A coil saddle has two V troughs. Between them, upright ribs support the inner slope of each trough. Lengths are from the midpoint between the troughs, heights from the top of the rails below.

1. Each slope plate's underside starts at length 924, height 14.8, and climbs inward at 26 degrees.
2. A flat cap between the slopes has its underside at height 313.3.
3. Five ribs stand side by side. Three stand on square tubes 80 wide. The outer two stand on the upright legs of angles, 12 thick, and must be flush with them on both sides.
4. A 15 t coil presses each slope with 82 kN, square to it. The largest coil is about 800 wide and the middle rib stands 505 from the next ones, so all of it may fall on one rib, 620 to 810 from the midpoint, through 20 mm of plastic and 12 mm of steel.
5. Dry hall, painted. 200 a year.

The largest coil, centred on the middle rib, reaches 400 each way and misses the next ribs, so one rib takes the whole 82 kN, along a line across the slope. The plastic and the slope plate spread it over about 64 mm of the rib's edge. At 12 mm thick the edge sees 82,000 / (64 x 12) = 107 MPa, less than half of the 235 MPa at which S235 yields. The same 12 mm makes the outer ribs flush with the angle legs under them.

One plate serves both slopes, so the sideways pushes of two coils meet within it and not in a weld. It is 1,848 long and 313 high, with a flat top of 624 and ends 14.8 high.

I leave out lightening holes. The plate is shallow where small coils press, and the saved weight would not matter. All five are the same, laser-cut with no further work.

The part in OpenSCAD (millimetres):

```openscad
// Middle rib, drawn lying flat: x is the length from the midpoint, y the height above the rails.

$fn = 96;

DECK_TOP = 740;
CRADLE_T = 12;
CRADLE_Y = 1915;
ANGLE = 80;
BASE_TOP = DECK_TOP + ANGLE;
WALL_Y = CRADLE_Y - CRADLE_T;
TROUGH_Y = [-1175, 905];
RIDGE = 754;
RIDGE_Z = 1146;
SLOPE = 26;
SLOPE_L = 710;
TOE = RIDGE - SLOPE_L * cos(SLOPE);
TOE_Z = RIDGE_Z - SLOPE_L * sin(SLOPE);
KNEE = WALL_Y + TROUGH_Y[0];
CAP_UNDER = RIDGE_Z - (RIDGE - KNEE) * tan(SLOPE);
RIB_H = CAP_UNDER - BASE_TOP;
RIB_TOE = TOE_Z - BASE_TOP;
MIDDLE_RIB_L = TROUGH_Y[1] - TROUGH_Y[0] - 2 * TOE;

foot = MIDDLE_RIB_L / 2;
top = MIDDLE_RIB_L / 2 + TOE - KNEE;

module rib() {
    linear_extrude(height = CRADLE_T, center = true)
        polygon([
            [-foot, 0],
            [foot, 0],
            [foot, RIB_TOE],
            [top, RIB_H],
            [-top, RIB_H],
            [-foot, RIB_TOE]
        ]);
}

rib();
```
